Inside a robot's arm a loose bundle of wires and hoses, 16 mm thick, arrives from a conduit and fans out to motors and sockets. Something must hold it at that point, so that no movement reaches the plugs. Two hexagonal pillars, 10 mm across flats and 50 mm apart, end at the right height with M4 threads. Spacers with M4 studs 8 mm long screw into them from above and clamp your part. The bundle crosses midway between the pillars, at right angles to the line through them. A 5 mm motor cable and a 2.6 mm encoder lead pass outside the pillars, one on each side, about 37 mm from the middle. Ties are up to 4.8 mm wide. The arm shakes all day. 3,000 a year.

Two pillars and three cables in a row call for a flat strip. I cut it by laser from 2 mm DC01, 82 x 14 mm, with two 4.5 mm holes 50 mm apart; the studs keep 6 mm for their threads.

Two slots 16 mm apart straddle the middle, so a tie pulls the bundle straight down on the bar instead of letting it roll. Each slot is 6 x 3 mm and takes a 4.8 mm tie flat. One more slot near each end, 32.5 mm out, holds a thin cable: its tie goes through the slot and round the bar's end.

Cables that shake on a laser-cut edge wear through, so the bar is tumbled before it is zinc plated.

The part in build123d (millimetres):

```python
"""Tie bar. Lies across the pillars; the whole bundle is tied to its middle before any wire branches off."""

from build123d import *

ON_FACE = (Align.CENTER, Align.CENTER, Align.MIN)
CUT = Mode.SUBTRACT


def both_sides(*points):
    """Each point, and its twin across a link's middle plane."""
    return [(x, side * y) for x, y in points for side in (1, -1)]


CLEAR = {3: 3.4, 4: 4.5, 5: 5.5, 6: 6.6}
SHEET_T = 2
PLATE_CORNER = 3.5
PILLARS = both_sides((55, 25))
TIE_BAR = (14, 82)
TIE_SLOT = (6, 3)
TIE_SLOTS = (-32.5, -8, 8, 32.5)


def drum(d, z0, z1, at=((0, 0),), mode=Mode.ADD):
    """A round boss or bore between two heights, at each point."""
    with Locations(*[(x, y, min(z0, z1)) for x, y in at]):
        Cylinder(d / 2, abs(z1 - z0), align=ON_FACE, mode=mode)


with BuildPart() as bar:
    with BuildSketch():
        RectangleRounded(*TIE_BAR, PLATE_CORNER)
        with Locations(*[(0, y) for y in TIE_SLOTS]):
            SlotOverall(*TIE_SLOT, mode=CUT)
    extrude(amount=SHEET_T)
    drum(CLEAR[4], 0, SHEET_T, [(0, y) for _, y in PILLARS], CUT)

result = bar.part
```
